A three-point toy car stands on two wheels and this part, which slides on paper under its nose.

Requirements, in mm from its screw hole in the board's underside, x forward, z up:

- The board is 1.6 thick and lies 28.7 above the floor.
- One thread-forming 2.5 screw comes from above at (0,0), and reaches 8.4 below the board. A 2.2 locating hole is at (-10.4,0).
- Touch the floor on the car's centre line, between x 8 and 12.
- Carry about 0.4 N in use, with low drag, and slide over paper joints 1 mm high from any direction.
- Survive knocks of 20 N forward, backward or sideways, 3 above the floor.
- Indoor use. 10,000 a year.

Low drag and knocks both point to acetal: it slides well on paper and it is tough. At this volume it is injection moulded.

The foot is a cone, 12 mm across at the board, ending in a ball of 3 mm radius. The ball gives it a slope to climb a paper joint from any side. The cone is hollow from above with a wall of about 1.6 mm, so it cools evenly and does not sink.

The foot stands at x 9.7, ahead of the screw. A 1.5 mm gusset ties it to the screw's boss, which is 5 mm across and 9 mm long. A peg in the second hole stops the skid from turning.

Sideways knocks are the worst, as the plate is narrow beside the screw: 20 × 25.7 / 5.1 = 100 N of pull. That is for a test to confirm. In the cone's root the same knock makes only about 4 MPa.

The part in build123d (millimetres):

```python
"""Skid. z = 0 lies against the board's underside; the origin is its screw."""

import math
from build123d import *

UP = (Align.CENTER, Align.CENTER, Align.MIN)
DOWN = (Align.CENTER, Align.CENTER, Align.MAX)
DRAFT = 1
SLOPE = math.tan(math.radians(DRAFT))
ROOT_R = 0.4  # inside corners of the mouldings
BOARD_Z = 28.7  # underside over the floor
SCREW_D = 2.5
SCREW_PILOT = 2
PEG_D = 2
PEG_H = 1.4
PLATE_T = 1.6
BOSS_D, BOSS_H = 5, 9
SKID_PEG_X = -10.4
SKID_FOOT_X = 9.7
SKID_TOP_D, SKID_TIP_R, SKID_TAIL_D, SKID_RIB_T, SKID_RIB_H = 12, 3, 6, 1.5, 20


def screw_boss(d=BOSS_D, height=BOSS_H):
    """Hangs from a patch of plate under z = 0; its cored hole takes a 2.5 thread-forming screw."""
    with BuildPart() as boss:
        Cone(d / 2 - height * SLOPE, d / 2, height, align=DOWN)
        Cylinder(d / 2 + ROOT_R, PLATE_T, align=DOWN)
        fillet(roots(boss), ROOT_R)
    return boss.part


def pilot_hole():
    """Cored through a boss, with a lead-in and a little draft."""
    radius, mouth, taper = SCREW_PILOT / 2, SCREW_D / 2 + 0.1, 0.05
    with BuildPart() as hole:
        with BuildSketch(Plane.XZ):
            Polygon((0, 0), (0, -BOSS_H), (radius - taper, -BOSS_H), (radius + taper, radius + taper - mouth), (mouth, 0), align=None)
        revolve(axis=Axis.Z)
    return hole.part


def roots(builder, z=-PLATE_T):
    """The edges where walls, ribs and bosses meet a plate's face at z."""
    faces = builder.faces().filter_by(Plane.XY).filter_by_position(Axis.Z, z - 0.01, z + 0.01)
    return [edge for face in faces for wire in face.inner_wires() for edge in wire.edges()]


def peg():
    with BuildPart() as pin:
        Cylinder(PEG_D / 2, PEG_H, align=UP)
        chamfer(pin.edges().sort_by(Axis.Z)[-1], 0.3)
    return pin.part


def skid_foot(inset):
    """A cone that ends in a ball on the floor."""
    top, tip, centre = SKID_TOP_D / 2 - inset, SKID_TIP_R - inset, SKID_TIP_R - BOARD_Z
    with BuildPart() as foot:
        with BuildSketch(Plane.XZ):
            with BuildLine():
                lean = math.degrees(math.atan2(top - tip, -centre))
                touch = Vector(SKID_FOOT_X, centre) + Vector(tip, 0).rotate(Axis.Z, -lean)
                Polyline((SKID_FOOT_X, centre - tip), (SKID_FOOT_X, 0), (SKID_FOOT_X + top, 0), touch)
                RadiusArc(touch, (SKID_FOOT_X, centre - tip), tip)
            make_face()
        revolve(axis=Axis((SKID_FOOT_X, 0, 0), (0, 0, 1)))
    return foot.part


with BuildPart() as skid:
    with BuildSketch():
        with BuildLine():
            big, small = SKID_TOP_D / 2 + 1, SKID_TAIL_D / 2
            flank = 90 + math.degrees(math.asin((big - small) / (SKID_FOOT_X - SKID_PEG_X)))
            nose, tail = ([Vector(x, 0) + Vector(r, 0).rotate(Axis.Z, way * flank) for way in (-1, 1)] for x, r in ((SKID_FOOT_X, big), (SKID_PEG_X, small)))
            ThreePointArc(nose[0], (SKID_FOOT_X + big, 0), nose[1])
            Line(nose[1], tail[1])
            ThreePointArc(tail[1], (SKID_PEG_X - small, 0), tail[0])
            Line(tail[0], nose[0])
        make_face()
    extrude(amount=-PLATE_T, taper=DRAFT)
    add(skid_foot(0))
    with BuildPart():  # a gusset ties the boss to the foot
        with BuildSketch(Plane.XY.offset(-PLATE_T)):
            Rectangle(SKID_FOOT_X, SKID_RIB_T, align=(Align.MIN, Align.CENTER))
        extrude(amount=PLATE_T - SKID_RIB_H, taper=DRAFT)
        with BuildSketch(Plane.XZ):
            Polygon((0, 0), (0, 1 - BOSS_H), (SCREW_PILOT, 1 - BOSS_H), (SKID_FOOT_X, -SKID_RIB_H), (SKID_FOOT_X, 0), align=None)
        extrude(amount=SKID_RIB_T, both=True, mode=Mode.INTERSECT)
    fillet(roots(skid), ROOT_R)
    add(screw_boss())
    add(skid_foot(PLATE_T), mode=Mode.SUBTRACT)
    with Locations((SKID_PEG_X, 0)):
        add(peg())
    add(pilot_hole(), mode=Mode.SUBTRACT)

result = skid.part
```
